This ring carries the outer race of the main bearing in a robot arm's twist joint and pulls it against the printed end wall of a link. We need 300 a year. Datum: joint axis, at the inner face of the end wall; depths run away from the wall.
- Bearing: outside Ø47.625, width 4.763 mm, lying directly against the wall. Even the narrowest ring within its tolerance must be clamped.
- Wall: six M2.5 x 8 screws come through it on a Ø52.5 circle, with 2.5 mm of wall under their heads. Their holes are Ø3.2.
- Pocket in the link: Ø58.2, 6.46 mm deep. The part must be able to shift sideways by 0.3 mm until the screws are tight, so that the bearing centres itself on the motor.
- A turning shield of Ø43.6 runs just behind the bearing, 5.3 to 6 mm from the wall.
- Load: a tilting moment of 7 N m.

A round seat with a shoulder is lathe work, so I turn it from 6061-T6, which also takes the M2.5 threads.

The bore fits the Ø47.625 race and ends in a lip of Ø44.5. The lip catches the race from behind and leaves 0.45 mm all round the turning shield. The seat is 0.2 mm shallower than the race is wide, so the screws always close on the bearing before the housing meets the wall.

Outside it is Ø57.5, which gives 0.35 mm of float in the pocket, and 5.76 mm deep. The screws enter by 5.3 mm. The Ø52.5 screw circle leaves about 1.2 mm of metal on either side of each thread. That is thin but lightly loaded: the tilting moment pulls the worst screw with 4 x 7000 / (6 x 52.5) = 89 N. Chamfers of 0.3 mm guide the race in.

The model, in build123d:

```python
"""Bearing housing. z runs along the joint axis toward the end wall, whose inner face lies at z = BEARING_TOP (10.96); the brief's depths run down from there."""

import math
from collections import namedtuple
from build123d import *

Bearing = namedtuple("Bearing", "bore od w")
FOUR_POINT = Bearing(38.1, 47.625, 4.763)  # KAA15XL0, preloaded: it takes the arm's bending moment without the servo's shaft
HUB_L = 14
RETAINER_T = 3.04
HOUSING_NIP = 0.2  # the housing ends so far short of the outer ring, so that the narrowest ring is clamped too
BEARING_TOP = HUB_L - RETAINER_T
HUB_SEAT = BEARING_TOP - FOUR_POINT.w
HUB_CHAMFER = 0.3
SHIELD_Z = 5
HOUSING_D = 57.5
HOUSING_PCD = 52.5
LIP_D = 44.5


def polar(r, angle):
    return r * math.cos(math.radians(angle)), r * math.sin(math.radians(angle))


def ring_of(r, count, first=0):
    return [polar(r, first + 360 * k / count) for k in range(count)]


HOUSING_HOLES = ring_of(HOUSING_PCD / 2, 6, 30)

rim, seat, lip, c, top = HOUSING_D / 2, FOUR_POINT.od / 2, LIP_D / 2, HUB_CHAMFER, BEARING_TOP - HOUSING_NIP
with BuildPart() as housing:
    with BuildSketch(Plane.XZ):
        Polygon((lip, SHIELD_Z), (rim, SHIELD_Z), (rim, top - c), (rim - c, top), (seat + c, top), (seat, top - c), (seat, HUB_SEAT), (lip, HUB_SEAT), align=None)
    revolve(axis=Axis.Z)
    with Locations(*((x, y, top) for x, y in HOUSING_HOLES)):
        Hole(2.5 / 2)

result = housing.part
```
